Keep fingers, lint and spray off the belt drive on the end plate of a robot's scrubbing head, on the robot's own right. A pulley 49 mm across turns on the roller's axis, and a smaller one, 18 mm across, on the motor's axis 68.6 mm above it. Pulleys and shaft ends stand up to 21 mm off the plate. Round the motor's axis sit four screw heads 5.7 mm across, on a 31 mm square, which may shift 1 mm upward when the belt is tightened. The plate offers two M4 threads, measured from the roller's axis: one 34 forward and 67 up, one 34 rearward and 52 up. From the same axis, a screw head 7.6 mm across sits 21.5 rearward and 37.5 up, and a push-in water elbow 13 mm across stands 36 forward and 32 up. The elbow's 6 mm tube rises across the forward thread, 24 mm off the plate. Outward there is room for 30 mm. It gets wet with detergent; we need 2,000 a year.

A plain cap with round ends covers both pulleys. Its inner radius is 26.5 mm at the plate, which after draft leaves at least 1.6 mm round the large pulley. The small end keeps the same radius because the motor's screw heads reach 25.5 mm from their axis when the motor is shifted up. The straight sides clear the plate's own screw head by 1.2 mm inside, and the water elbow by 1 mm outside.

The cap is 25 mm high with a 2 mm wall, so its inside clears the shaft ends by 2 mm. Two lugs 2.5 mm thick reach out to the M4 threads, where the screw heads stand clear of the wall. The water tube crosses the forward lug, so it must be pulled out of its elbow before the cover comes off.

I mould it in PP, which detergent doesn't attack. It pulls straight out of a two-part mould, with 1° of draft and a sprue in the middle of its back. The outer edge is rounded by 3 mm.

The part in CadQuery (millimetres):

```python
"""Belt cover. Its origin lies on the roller's axis, on the plate's outer face; x points forward, y up and z outward."""

import cadquery as cq

THIN = 2.5
DRAFT = 1
BELT_CENTRES = 68.57
COVER_R = 28.5
COVER_H = 25
COVER_SCREWS = [(-34, 67), (34, 52)]  # rearward and up from the roller's axis
CLEAR = {3: 3.4, 4: 4.5, 5: 5.5, 6: 6.6}


def tapered(radius, height, draft=DRAFT):
    """A drafted extrusion around both belt centres that has its full size at the height 0."""
    return (
        cq.Workplane("XY")
        .center(0, BELT_CENTRES / 2)
        .slot2D(BELT_CENTRES + 2 * radius, 2 * radius, 90)
        .extrude(height, taper=draft)
    )


wall, screws = 2, [(-u, w) for u, w in COVER_SCREWS]

cover = tapered(COVER_R, COVER_H).faces(">Z").edges().fillet(3)
for u, w in screws:
    lug = cq.Workplane("XY").center(0.75 * u, w).slot2D(abs(u) / 2 + 12, 12).extrude(THIN)
    cover = cover.union(lug)
cover = cover.cut(tapered(COVER_R - wall, COVER_H - wall))
cover = cover.cut(cq.Workplane("XY").pushPoints(screws).circle(CLEAR[4] / 2).extrude(THIN))

result = cover
```
